- Carries battery, controller and receiver inside the closed body of a caravan trolley, and slides in from one end.
- Datum: centre of the body, x lengthwise, y across, z from the slots' floor.
- Slots on both sides, 2 mm high and 86 mm apart at their bottoms; the rails' edges are 78 mm apart.
- End stops at x ±146.3.
- Controller board: four M3 points, 114 x 64 mm apart, about x -80; it stands 8 mm up.
- Battery: 82 x 68 x 59 mm, 620 g, at x 44, under a strap with M3 screws at x -8.5 and 96.5, y ±10.
- Receiver: M3 screws at x 126, y ±26.
- The tray's underside can't be reached once it is in.
- Jolts from gravel; dry.
- 2,000 a year.

Since nobody can hold a nut under it, every thread must belong to the tray. Ten holes of 4.2 mm take self-clinching fasteners: four standoffs, 8 mm high, for the board, and six nuts for the strap and the receiver. They need a sheet soft enough to flow into their grooves, and 5052-H32 is.

The tray is a plain laser-cut sheet, 1.52 mm thick, so it slides in the 2 mm slots without jamming. It is 85 mm wide, 1 mm less than the slots allow, and rests on about 3.5 mm of rail along each side. With both long edges carried, 620 g of battery asks little of it, and it needs no bent flanges.

The length is 292 mm. That leaves 0.3 mm to the stop at each end, so the tray can hardly shift and needs no screws of its own. Rounded corners of 2 mm help it into the slots.

The part in CadQuery (millimetres):

```python
"""Tray."""

import cadquery as cq

SIDES = (-1, 1)
BODY_L = 290
TRAY_SIZE = (BODY_L + 2, 85, 1.52)
BOARD_X = -80
BOARD_HOLES = (114, 64)
BATTERY_X, BATTERY_SIZE = 44, (82, 68, 59)
STRAP_W = 40
STRAP_GAP = 0.5
STRAP_SCREW_X = BATTERY_SIZE[0] / 2 + STRAP_GAP + 11
RECEIVER_X = 126
RECEIVER_SCREW_Y = 26
STANDOFFS = [(BOARD_X + i * BOARD_HOLES[0] / 2, j * BOARD_HOLES[1] / 2) for i in SIDES for j in SIDES]
STRAP_SCREWS = [(BATTERY_X + i * STRAP_SCREW_X, j * STRAP_W / 4) for i in SIDES for j in SIDES]
RECEIVER_SCREWS = [(RECEIVER_X, j * RECEIVER_SCREW_Y) for j in SIDES]

result = (
    cq.Workplane("XY")
    .box(*TRAY_SIZE, centered=(True, True, False))
    .edges("|Z")
    .fillet(2)
    .cut(
        cq.Workplane("XY")
        .pushPoints(STANDOFFS + STRAP_SCREWS + RECEIVER_SCREWS)
        .circle(2.1)
        .extrude(TRAY_SIZE[2])
    )
)
```
